The dirt basket of our pool cleaner is open at the top, and a hood closes it. Water rises through the hood at up to 7 m³/h and leaves the dirt below. You draw the main panel: the top and the two long sides.

Datum: the centre of the basket's mouth, in the plane of its rim. The mouth measures 200 mm along the machine and 212 across. Two separate end panels stand at 106 mm to either side, and bring 10 mm seam allowances that lie against the inside of yours. A frame comes down over the hood from above and clamps its edge flat on the rim; the frame's hooks need the rim from 113 mm outward, measured along the machine. Other parts begin 47 mm above the rim, and the frame's bars take 3 mm of that.

Grit over 0.7 mm must stay in, at up to 1 kPa. The owner rinses it weekly. 20,000 a year.

One strip that runs from rim to rim over the top needs no seam where the dirt presses, only the two at the ends. I cut it from polyester mesh, 0.5 mm thick with 0.59 mm openings. A heated rule seals the edges as it cuts, so they don't fray in the wash.

The blank is about 290 × 213 mm, enough to cover the end panels' seams. It is creased over a hot form into its final shape, which tells the sewer and the owner how it goes.

The top lies 43 mm above the rim, close to the limit, for the most volume and mesh: some 580 cm², through which 7 m³/h pass at only 34 mm/s. The sides lean in by 10°, so the frame slides down over them without catching.

At each foot the mesh turns outward into a 10 mm hem. It ends 110 mm from the middle, short of the hooks, and gives the frame a flat edge to clamp.

The part in FreeCAD (millimetres):

```python
"""Filter bag. The panel that runs from hem to hem over the top; an end is sewn into each side. All are cut on a heated rule, which seals their edges.

x runs along the machine, y across, z up. The origin lies 99 below the centre of the basket's mouth, so the rim is at z = 99."""

import math
import FreeCAD as App
import Part
from FreeCAD import Vector

BASKET_SIZE = (200, 212)
RIM_Z = 99
FILTER_TAPER = 10
BAG_TOP = 142
MESH = 0.5
HEM = 10
BAG_FOLD = 1.5


def bag_section(grow):
    """x, z of the corners of the bag's inside, from hem to hem, or of a section that much larger."""
    foot = BASKET_SIZE[0] / 2 + grow / math.cos(math.radians(FILTER_TAPER))
    top = foot - (BAG_TOP + grow - RIM_Z) * math.tan(math.radians(FILTER_TAPER))
    return [(-foot, RIM_Z), (-top, BAG_TOP + grow), (top, BAG_TOP + grow), (foot, RIM_Z)]


def rounded_line(points, radii):
    """Edges of an open line through the points, with its inner corners rounded to the radii."""
    edges = []
    start = points[0]
    for before, corner, after, radius in zip(points, points[1:], points[2:], radii):
        back = (before - corner).normalize()
        ahead = (after - corner).normalize()
        half_angle = back.getAngle(ahead) / 2
        setback = radius / math.tan(half_angle)
        arc_start = corner + back * setback
        arc_end = corner + ahead * setback
        arc_middle = corner + (back + ahead).normalize() * (radius / math.sin(half_angle) - radius)
        edges.append(Part.LineSegment(start, arc_start).toShape())
        edges.append(Part.Arc(arc_start, arc_middle, arc_end).toShape())
        start = arc_end
    edges.append(Part.LineSegment(start, points[-1]).toShape())
    return edges


hem = BASKET_SIZE[0] / 2 + HEM
half_width = BASKET_SIZE[1] / 2 + MESH


def bag_face(grow):
    """Edges of one face of the mesh, from hem to hem: the inside at 0, the outside at MESH."""
    _, _, (top, top_z), (foot, _) = bag_section(grow)
    hem_z, foot = RIM_Z + grow, foot - grow * math.tan(math.radians(FILTER_TAPER))
    corners = [(-hem, hem_z), (-foot, hem_z), (-top, top_z), (top, top_z), (foot, hem_z), (hem, hem_z)]
    fold, hem_fold = BAG_FOLD + grow, 2 * MESH - grow
    return rounded_line([Vector(x, -half_width, z) for x, z in corners], [hem_fold, fold, fold, hem_fold])


def hem_end(x):
    """Edge across the mesh at the end of a hem."""
    return Part.LineSegment(Vector(x, -half_width, RIM_Z), Vector(x, -half_width, RIM_Z + MESH)).toShape()


profile = Part.Face(Part.Wire(bag_face(0) + [hem_end(hem)] + bag_face(MESH)[::-1] + [hem_end(-hem)]))
bag = profile.extrude(Vector(0, 2 * half_width, 0))

result = bag
Part.show(result)
```
